- Job: pressure vessel and frame of a tension-measuring cylinder. It joins two screwed end caps and feeds oil to a gauge.
- Datum: mid-length, on the axis.
- Caps: M80 x 2, 19 mm long, seating at ±33 mm. One has a 71.95 mm spigot with an O-ring, reaching in to +20 mm.
- Piston: runs in a 72 mm bore. Its seal, 73 mm across when free, enters from the + end and works between −27.5 and −12.5 mm.
- Gauge, at mid-length: copper washer 12 mm across, seated 45 mm from the axis; centring tip 5 mm across, which reaches as deep as the 2 mm washer. Its thread sits in a neck, 56 mm across, welded on a 92 mm cylinder.
- Load: 100 kN of pull and 28.9 MPa of oil; 1.5 times that at proof.
- Outdoors; 600 a year.

The neck calls for weldable steel, so I take S355 seamless tube. The outside is turned, the neck welded on, and only then are bore, threads and gauge port cut and the bore honed.

The waist is 92 mm and the end bands 98 mm, which leaves 9 mm of wall outside each thread. Each end has a thread relief and a cone from 75 to 72 mm that leads the seals in.

A sharp port would cut the piston seal as it passes. The 3 mm port therefore opens into a ring 73.6 mm across, wider than the free lip, with 3 mm ramps. There the wall round the oil is 9.2 mm and sees 198 MPa of hoop stress at proof, against 355 at yield; the port's edge yields locally.

The gauge's seat is a spot-face 12.3 mm across and 1 mm deep. The port's mouth is opened to 5.5 mm for another 1.5 mm, so the tip stays clear and the washer alone takes the seating force.

CAD program (OpenSCAD, mm):

```openscad
// Barrel.

$fn = 240;

BORE = 72;
CAP_THREAD = [80, 2];  // seven turns engage, and take 40 MPa of shear at the rated pull
RELIEF = 4;
RELIEF_CLEAR = 0.5;  // an inside relief is this much larger than its thread
EDGE = 0.5;  // broken edges
BARREL_L = 104;
BAND_D = 98;
WAIST_D = 92;
BAND_W = 21;
BAND_SLOPE = 1.5;
CAP_T = 19;
LEAD_L = 4;  // the cone that leads the seals into the bore
LEAD_D = 75;
PORT_D = 3;
PORT_SEAT_D = 12.3;  // the gauge's washer seals on the barrel itself, so the neck's weld stays dry
PORT_SINK = 1;
PORT_MOUTH_D = 5.5;  // clears the gauge's tip as an EN 837-1 port does, so that the stem bears on its washer alone
PORT_MOUTH = 1.5;
RUNNEL_D = 73.6;  // the port opens into this ring, clear of the piston seal's lip
RUNNEL_W = 4;
RUNNEL_RAMP = 3;
END = BARREL_L / 2;
SEAT = BARREL_L / 2 - CAP_T;

band = END - BAND_W;
thread_r = CAP_THREAD[0] / 2;
relief_r = (CAP_THREAD[0] + RELIEF_CLEAR) / 2;

module half_profile() {
    polygon([
        [RUNNEL_D / 2, 0], [WAIST_D / 2, 0], [WAIST_D / 2, band - BAND_SLOPE], [BAND_D / 2, band],
        [BAND_D / 2, END - EDGE], [BAND_D / 2 - EDGE, END],
        [thread_r + EDGE, END], [thread_r, END - EDGE],
        [thread_r, SEAT + RELIEF], [relief_r, SEAT + RELIEF], [relief_r, SEAT],
        [LEAD_D / 2, SEAT], [BORE / 2, SEAT - LEAD_L],
        [BORE / 2, RUNNEL_W / 2 + RUNNEL_RAMP], [RUNNEL_D / 2, RUNNEL_W / 2],
    ]);
}

module barrel() {
    rotate_extrude()
        union() {
            half_profile();
            mirror([0, 1]) half_profile();
        }
}

// gauge seat and oil port
seat_y = WAIST_D / 2 - PORT_SINK;

module drill(d, y = 0) {
    translate([0, y, 0])
        rotate([-90, 0, 0])
            cylinder(d = d, h = WAIST_D / 2);
}

difference() {
    barrel();
    drill(PORT_SEAT_D, seat_y);
    drill(PORT_MOUTH_D, seat_y - PORT_MOUTH);
    drill(PORT_D);
}
```
